The deck of a scissor lift table rests on two fixed pivots and two rollers. This part runs lengthwise under the sheet, one on each side, and carries the deck between them.

Heights are below the deck sheet, and sideways distances from the deck's centreline:

- It fits between a cross tube and an end tube, 1861 mm apart.
- Its middle is at 275 mm. A scissor arm moves past at 305 mm.
- The roller's track, 70 mm wide, lies against its outer side, beginning at 295 mm.
- The roller's pin has a 20 mm stub that passes beneath this part, with its axis 52 mm down.
- A hold-down rail for the stub hangs from its underside.
- Of 1000 kg spread over 2000 mm of deck, 375 kg comes to each part. Pivot and roller are up to 1693 mm apart. No permanent set at half as much load again.

600 a year; indoor use.

The roller's stub sets the depth. Its top is 52 − 10 = 42 mm below the sheet, so a 40 mm deep section clears it by 2 mm, and a 60 mm one would block its way.

With the depth capped, I use a 4 mm wall: S235 square tube, 40 × 40 mm, sawn to 1861 mm. The rated load is 375 × 9.81 / 2000 = 1.84 N/mm, which bends it with 1.84 × 1693² / 8 = 0.66 kN m. At a section modulus of about 5.5 cm³ that is 120 N/mm², and 180 with half as much again, against a yield of 235. The deck sheet is welded to the tube and shares this. The track doesn't: it reaches only 560 mm from the end tube, and the middle of the span is some 914 mm away.

The 40 mm width puts the outer side at 295 mm, flat against the track and 10 mm clear of the arm. The flat underside takes the hold-down rail.

Square-cut ends are welded to the cross tube and the end tube. As this closes the tube, a 4 mm vent is drilled in the middle of the underside.

CAD program (build123d, mm):

```python
"""Stringer, drawn along y and centred on the origin; its top, at z = 20, lies against the deck sheet. The places in X are along the table."""

from build123d import *

SIDES = (-1, 1)  # the two ends of the deck
WELD_VENT = 4  # in each tube that is welded shut
DECK_L = 2200
DECK_T = 4
DECK_X = -122
FRAME_TUBE = (40, 60, 3)  # wide, high, wall
STRINGER = (40, 40, 4)
CROSS_TUBE_X = -947
END_TUBE_X = [DECK_X + s * (DECK_L / 2 - DECK_T - FRAME_TUBE[0] / 2) for s in SIDES]
STRINGER_L = END_TUBE_X[1] - CROSS_TUBE_X - FRAME_TUBE[0]


def tube_section(wide, high, wall):
    with BuildSketch() as section:
        RectangleRounded(wide, high, 2 * wall)
        RectangleRounded(wide - 2 * wall, high - 2 * wall, wall, mode=Mode.SUBTRACT)
    return section.sketch


def box_tube(size, length):
    """A sawn hollow section along y."""
    with BuildPart() as tube:
        extrude(Plane.XZ * tube_section(*size), amount=length / 2, both=True)
    return tube.part


size = STRINGER
length = STRINGER_L

_, high, wall = size
with BuildPart() as tube:
    add(box_tube(size, length))
    with Locations((0, 0, -high / 2)):
        Hole(WELD_VENT / 2, 2 * wall)

result = tube.part
```
